Design the front case of a flat geared servo drive for a worn robot arm; 60 are needed a year, for dry indoor use, and low mass matters. Heights count from the front face, along the axis. Two ball bearings, 40 × 52 × 7 mm, sit at 1.5 and 20 mm and carry the output, which can be tipped by 18 N m. A ring gear, 52 mm outside, lies between them from 11 to 20 mm; it passes on 16 N m through two 2 mm dowels at 24.1 mm radius, which reach down to 9 mm. Round these sits a stator of 60 mm bore, from 10.5 to 20.5 mm, its coils reaching from 8 to 23 mm, and outside it turns a rotor 87.5 mm across, from 10 to 27.3 mm. A 98 mm cover, centred by an 88.44 mm spigot that reaches down to 28 mm, closes the case at 30.5 mm with five M2.5 screws and one 2 mm locating pin, all at 46.6 mm radius. An M5 stop screw enters the front face at 35 mm radius and takes 514 N sideways. One cover screw lies in line with it, and the pin 36° on, anticlockwise seen from the cover. Opposite the stop screw the motor's leads pass the rotor in a channel 9.6 mm wide, from 44.5 to 47.8 mm radius.

Bearings, gear and stator must share one axis, so one hub carries them all: bearings and gear inside, stator outside. The case is turned from 6061-T6 bar with both bearing seats and the cover's seat in one chucking; the motor's room is then milled round the hub.

The seats are 52.02 mm, so rings slide home on retaining compound. A rib between the front bearing and the gear takes the dowels. Each bears 16,000 / (2 × 24.1) = 332 N on about 1.6 mm of depth, or some 105 MPa.

Mass comes off where the metal has strength to spare. The drum's wall is 1.2 mm, with a thicker land at each cover screw and at the pin; the lands clear the rotor by 0.5 mm. The floor is 1.5 mm round the hub but stays 5 mm at the stop screw, for its thread. It alone ties the hub to the drum, so it bears the tipping: 18,000 / (π × 31²) = 6.0 N on each mm round the hub's foot. Over half of the 16.8 mm to the wall that bends it by 50 N mm per mm, or 50 × 6 / 1.5² = 133 MPa, against a yield of 240 MPa. The hub is waisted to 56 mm below and above the stator. Eighteen shallow blind holes ring the front face, and the motor's room stays closed.

The model, in CadQuery:

```python
"""Drive housing."""

import math
import cadquery as cq

DRUM_D = 98
NOSE_D = 88
NOSE_L = 3.5
DRUM_EDGE = 1.2
NOSE_HOLES, NOSE_HOLE_R, NOSE_HOLE = 18, 40.5, (3, 0.7)  # blind, so that the motor's room stays shut
LEAD_IN = 0.4
SPOT_ANGLE = 118
BOND = 0.02  # play of what slides home on retaining compound, so that no press goes through a bearing's balls
HOUSING_L, FLOOR, CAVITY_D = 30.5, 5, 88.5
TROUGH_D, TROUGH_Z, STOP_LAND = 85, 1.5, 17  # the floor is thinned round the hub; the cutter's centre halts so many degrees from the stop
WALL_POCKET_R, WALL_POCKET_W, LAND_ARC, LAND_FOOT = 42.3, 11, 20, 19.5  # the wall is 1.2 thick, but for a land round each screw and the key pin
HUB_D, HUB_FOOT_D, HUB_TIP_D, HUB_SEAT_END, HUB_END = 59.95, 62, 56, 21, 27  # the hub is thinned behind the stator
HUB_WAIST_D, HUB_WAIST_END = 56, 9.5  # and under its shoulder
MAIN_OD = 52
RIB_D, RIB_Z, RELIEF_D, RELIEF = 43, (8.5, 11), 48, 0.5  # between the front bearing and the ring gear
DOWEL_D = 2
DOWEL_R = 24.1
DOWEL_SLIP = 2.1
KEY_AT = 36
KEY_Z = 26
COVER_SCREWS = 5
COVER_SCREW_R = 46.6
STATOR_Z = 10.5
STOP_R = 35
STOP_SCREW = (5, 6)


def polar(r, degrees):
    return (r * math.cos(math.radians(degrees)), r * math.sin(math.radians(degrees)))


def revolved(profile):
    """A solid of revolution about z from (diameter, z) corners; a third number chamfers that corner."""
    points = [(d / 2, z) for d, z in chamfered(profile)]
    return cq.Workplane("XZ").polyline(points).close().revolve(360, (0, 0, 0), (0, 1, 0))


def chamfered(profile):
    corners = []
    for k, (d, z, *size) in enumerate(profile):
        for other in (profile[k - 1], profile[(k + 1) % len(profile)]) if size else ():
            share = size[0] / math.hypot((other[0] - d) / 2, other[1] - z)
            corners.append((d + (other[0] - d) * share, z + (other[1] - z) * share))
        corners += [] if size else [(d, z)]
    return corners


def blind_hole(d, depth, drill, drill_depth):
    """A tapped or reamed hole from z = 0 downward, with the drilled hole and its point beyond."""
    return revolved([(0, 0), (d, 0), (d, -depth), (drill, -depth), (drill, -drill_depth), (0, -drill_depth - drill / 2 / math.tan(math.radians(70)))])


def ring_of(radius, angles, z=0):
    return cq.Workplane("XY", origin=(0, 0, z)).pushPoints([polar(radius, a) for a in angles])


COVER_SCREW_AT = [360 / COVER_SCREWS * k for k in range(COVER_SCREWS)]
LAND_AT = sorted([*COVER_SCREW_AT, KEY_AT, 360])
WALL_POCKETS = [(a + LAND_ARC / 2, b - LAND_ARC / 2) for a, b in zip(LAND_AT, LAND_AT[1:])]
NOSE_HOLE_AT = [360 / NOSE_HOLES * (k + 0.5) for k in range(NOSE_HOLES)]
DOWEL_AT = (90, 270)
COVER_SCREW_HOLE = (2.5, 7.5, 2.05, 9)  # M2.5
WALL_BORE, DOWEL_CORE = 2 * WALL_POCKET_R + WALL_POCKET_W, DOWEL_D - 0.1
KEY_HOLE = (DOWEL_D, HOUSING_L - KEY_Z, DOWEL_CORE, HOUSING_L - KEY_Z + 1)
MAIN_SEAT = MAIN_OD + BOND
HOUSING = [(NOSE_D, 0, 1), (NOSE_D, NOSE_L), (DRUM_D, NOSE_L, DRUM_EDGE), (DRUM_D, HOUSING_L, 0.3), (CAVITY_D, HOUSING_L, LEAD_IN), (CAVITY_D, HUB_END),
           (MAIN_SEAT, HUB_END, LEAD_IN), (MAIN_SEAT, RIB_Z[1]), (RIB_D, RIB_Z[1]), (RIB_D, RIB_Z[0] + RELIEF), (RELIEF_D, RIB_Z[0] + RELIEF),
           (RELIEF_D, RIB_Z[0]), (MAIN_SEAT, RIB_Z[0]), (MAIN_SEAT, 0, LEAD_IN)]


def arc_slot(radius, width, start, end, z):
    arc = cq.Edge.makeCircle(radius, cq.Vector(0, 0, z), cq.Vector(0, 0, 1), start, end)
    outline = cq.Wire.assembleEdges([arc]).offset2D(width / 2, "arc")
    return cq.Workplane("XY", origin=(0, 0, z)).newObject(outline).toPending()


def wall_pocket(start, end):
    return arc_slot(WALL_POCKET_R, WALL_POCKET_W, start, end, FLOOR).extrude(HOUSING_L)


def trough():
    return arc_slot((TROUGH_D + HUB_FOOT_D) / 4, (TROUGH_D - HUB_FOOT_D) / 2, STOP_LAND, 360 - STOP_LAND, TROUGH_Z).extrude(FLOOR - TROUGH_Z)


def led_in(d, depth):
    """A hole from z = 0 downward, with a lead-in from a larger drill's point."""
    return revolved([(0, 0), (d + 2 * LEAD_IN, 0), (d, -LEAD_IN / math.tan(math.radians(SPOT_ANGLE / 2))), (d, -depth), (0, -depth)])


def placed(tool, places):
    return places.eachpoint(lambda loc: tool.val().moved(loc), True)


motor_room = [(HUB_WAIST_D, FLOOR), (WALL_BORE, FLOOR), (WALL_BORE, LAND_FOOT), (CAVITY_D, LAND_FOOT), (CAVITY_D, HUB_END), (HUB_TIP_D, HUB_END), (HUB_TIP_D, HUB_SEAT_END),
              (HUB_D - 2 * LEAD_IN, HUB_SEAT_END), (HUB_D, HUB_SEAT_END - LEAD_IN), (HUB_D, STATOR_Z), (HUB_FOOT_D, STATOR_Z), (HUB_FOOT_D, HUB_WAIST_END), (HUB_WAIST_D, HUB_WAIST_END)]
housing = revolved(HOUSING).cut(revolved(motor_room))

# the wall is thinned between the screws; the motor's leads run in one pocket
wall_pockets = cq.Workplane("XY")
for ends in WALL_POCKETS:
    wall_pockets = wall_pockets.add(wall_pocket(*ends))
housing = housing.cut(wall_pockets).cut(trough())

housing = housing.cut(placed(blind_hole(*COVER_SCREW_HOLE), ring_of(COVER_SCREW_R, COVER_SCREW_AT, HOUSING_L)))
housing = housing.cut(placed(blind_hole(*KEY_HOLE), ring_of(COVER_SCREW_R, [KEY_AT], HOUSING_L)))
housing = housing.cut(cq.Workplane("XY").moveTo(STOP_R, 0).circle(STOP_SCREW[0] / 2).extrude(FLOOR))
housing = housing.cut(ring_of(NOSE_HOLE_R, NOSE_HOLE_AT).circle(NOSE_HOLE[0] / 2).extrude(NOSE_HOLE[1]))
housing = housing.cut(placed(led_in(DOWEL_SLIP, RIB_Z[1] - RIB_Z[0]), ring_of(DOWEL_R, DOWEL_AT, RIB_Z[1])))

result = housing
```
